Where the lift's cross shaft leaves a sewer crawler's deck, grit packs against the outer seal, and gas pressure from within can make the seals creep out. Design a guard for each end of the shaft that deals with both.

Measured along the shaft from the crawler's middle: the seals stand in a bore of 24 mm, the outer one ends at 36, and the housing's face is at 38. The shaft is ground to 14.98 mm and is free from there to 63. It swings through 55 degrees, and the guard turns with it.

A link of the lift passes over the shaft between 40 and 47, and at its lowest comes within 11.9 mm of the shaft's axis. The place is under sewage and is hosed down. 240 a year.

One turned ring does both jobs. Its nose, 23.4 mm across, reaches 1.5 mm into the seals' bore and leaves a gap of 0.3 mm all round, so grit has to turn a corner through a narrow slit. The nose ends 0.5 mm from the outer seal: it doesn't rub, but a creeping seal soon meets it.

Outside the housing the ring drops to 19 mm, which clears the passing link by 2.4 mm. It tapers to 16.6 mm at its end.

The bore is 15.04 mm, 0.06 over the shaft, and that gap takes adhesive along 13.5 mm. A set screw would mark the ground shaft and need a thicker wall than the 2 mm there is.

It is turned from 6061 bar in one chucking and anodised against the sewage.

The part in FreeCAD (millimetres):

```python
"""Shaft collar."""

import FreeCAD as App
import Part
from FreeCAD import Vector

CAP_X = 38
LIFT_D = 15
LIFT_SEAL = (15, 24, 5)


def turned(*corners):
    """A body round z through corners (diameter, z)."""
    points = [Vector(d / 2, 0, z) for d, z in corners]
    face = Part.Face(Part.makePolygon(points + points[:1]))
    return face.revolve(Vector(0, 0, 0), Vector(0, 0, 1), 360)


COLLAR_OUT = [(LIFT_SEAL[1] - 0.6, CAP_X - 1.5), (LIFT_SEAL[1] - 0.6, CAP_X), (19, CAP_X), (19, CAP_X + 8), (16.6, CAP_X + 12)]


def make_shaft_collar():
    """Its nose runs inside the cap: it keeps the seals in, and grit from them."""
    return turned((LIFT_D + 0.04, COLLAR_OUT[0][1]), *COLLAR_OUT, (LIFT_D + 0.04, COLLAR_OUT[-1][1]))


result = make_shaft_collar()
Part.show(result)
```
